Five outer covers of a laser dicing saw are each held shut by a sprung latch, and each needs a catch on the machine's frame that also carries the switch proving the cover closed. Measured from the latch's axis at the cover's outer face, the pawl is 5 mm wide and 3 mm thick, its lower edge runs 5.35 mm below the axis, and its hook drops 3.4 mm further to catch a face 39 mm behind the cover; the switch has an M12 × 1 body, 28 mm from the axis toward a 40 mm frame tube whose near face is 50 mm away, level with the latch on four covers and above it on the fifth. Allow for a 100 N tug on a shut cover, indoors at 20 to 25 °C, and make 300 a year.

The catch has to reach 50 mm from a frame tube and hold a pawl and a switch in line. A flat plate of S235, 60 × 30 × 4 mm, does this: it is laser cut, tapped, welded to the tube by its end and powder coated with the frame. Both holes are plugged for the coating: some 0.08 mm of powder would jam the thread and take up most of the pawl's clearance.

The pawl enters a plain 12 mm hole. Being round, it works whether the tube lies beside the latch or above it, so one piece suits all five covers. Its edge passes about 0.1 mm under the pawl's corners, and the hook laps behind it. The plate runs 10 mm past the latch's axis because the hook reaches 8.75 mm below it where the tube is above.

The M12 × 1 thread, 28 mm from the hole, gets four turns in the 4 mm plate, and the switch is set by screwing it in or out. A 100 N tug at the hook gives 100 × 37 / (18 × 4² / 6) = 77 MPa beside the thread, well under the steel's 235 MPa.

CAD program (CadQuery, mm):

```python
"""Long keeper. The origin lies on the latch's axis, 39 mm behind the cover's outer face; x runs toward the tube, z toward the cover."""

import cadquery as cq

KEEPER_W = 30
KEEPER_T = 4
KEEPER_REACH = {"Short keeper": 10, "Keeper": 20, "Long keeper": 50}
PAWL_HOLE = 12
PLUNGER_D = 12
PLUNGER_OFF = 28

result = (
    cq.Workplane("XY")
    .moveTo((KEEPER_REACH["Long keeper"] - 10) / 2, 0)
    .rect(KEEPER_REACH["Long keeper"] + 10, KEEPER_W)
    .extrude(KEEPER_T)
    .cut(cq.Workplane("XY").center(PLUNGER_OFF, 0).circle(PLUNGER_D / 2).extrude(KEEPER_T))
    .cut(cq.Workplane("XY").circle(PAWL_HOLE / 2).extrude(KEEPER_T))
)
```
